- Journal on which a robot's crank turns beside its lower arm, on the common shoulder axis.
- Datum: the lower arm's machined face. Behind it lies a bore of 70 mm in ductile iron, with a 1 mm chamfer at its mouth. It goes through a wall of 56 mm and opens into the arm's hollow foot.
- The crank's face runs 3 mm in front of the datum. Its bearing, a sealed spherical roller bearing 65 x 100 x 35, starts 8 mm from the datum. The inner ring must sit tight; the outer ring floats.
- The room in the crank ends 44 mm from the datum.
- Radial load: 30 kN standing, about 100 kN at peak, reversing as the arm swings through 150°.
- Must come out again towards the crank.
- 400 a year.

A short, stiff cantilever is wanted, held without play under a reversing load. I turn it from 42CrMo4, harden it and grind the seats.

The root is 70 mm across and 50 long, with 0.06 mm of interference in the iron. A collar of 76, 8 mm thick, stops it at the arm's face and sets the bearing's place. The journal is 65 mm with 0.012 of interference, and 35 long like the bearing. It ends at 43 mm, inside the room given.

The load acts 25.5 mm from the face. 100 kN x 25.5 mm on a 70 mm section gives 76 MPa. At the journal's root it is 65 MPa. Both sums leave out the notch at the collar. A grinding wheel cannot leave the two corners there sharp, and a crack would start in a sharp one. So each has a radius of 0.6 mm; the bearing's corner and the chamfer of the bore both clear it. The notch still about trebles the 76 MPa, to some 230 MPa, and the hardened steel bears over 300 MPa reversing.

An M20 thread in the free end, with 20 mm of full thread, is meant for a puller. The root sits in the iron at about 70 MPa, and with friction of 0.1 to 0.15 over 49 mm it takes 75 to 115 kN to draw. Even a 12.9 screw yields at about 90 kN in M12; in M20 such a screw bears over 200 kN. The drilling ends about level with the collar's front, and adds less than 1 % to the stress there.

The part in CadQuery (millimetres):

```python
"""Crank stub."""

import math
import cadquery as cq

PITCH = 2.5  # M20
PRESS = 0.06
BEARING_FIT = 0.012
CORNER = 0.6  # radius in the two inner corners at the collar, against cracks

CRANK_BEARING = (65, 100, 35)
START = -50
CRANK_STUB = [(70 + PRESS, 0), (76, 8), (CRANK_BEARING[0] + BEARING_FIT, 43)]  # (diameter, z where it ends) steps along z

lead = 0.5
(seat_d, seat_end), (collar_d, collar_end), (journal_d, top) = CRANK_STUB
seat, collar, journal = seat_d / 2, collar_d / 2, journal_d / 2

# each outer corner chamfered and each inner one rounded
piece = (
    cq.Workplane("XZ")
    .moveTo(0, START)
    .lineTo(seat - lead, START)
    .lineTo(seat, START + lead)
    .lineTo(seat, seat_end - CORNER)
    .tangentArcPoint((seat + CORNER, seat_end), relative=False)
    .lineTo(collar - lead, seat_end)
    .lineTo(collar, seat_end + lead)
    .lineTo(collar, collar_end - lead)
    .lineTo(collar - lead, collar_end)
    .lineTo(journal + CORNER, collar_end)
    .tangentArcPoint((journal, collar_end + CORNER), relative=False)
    .lineTo(journal, top - lead)
    .lineTo(journal - lead, top)
    .lineTo(0, top)
    .close()
    .revolve(360, (0, 0, 0), (0, 1, 0))
)

# A thread in the free end, to draw the shaft out of its seat.
size = 20
d = round(size - PITCH + 0.01, 1)
tap_depth = 20 + 2 * PITCH
depth = tap_depth + 2 * PITCH
point = d / 2 / math.tan(math.radians(59))
puller_hole = (
    cq.Workplane("XZ", origin=(0, 0, top))
    .polyline([
        (0, 0),
        (0, -depth - point),
        (d / 2, -depth),
        (d / 2, -tap_depth),
        (size / 2, -tap_depth),
        (size / 2, 0),
    ])
    .close()
    .revolve(360, (0, 0, 0), (0, 1, 0))
)

result = piece.cut(puller_hole)
```
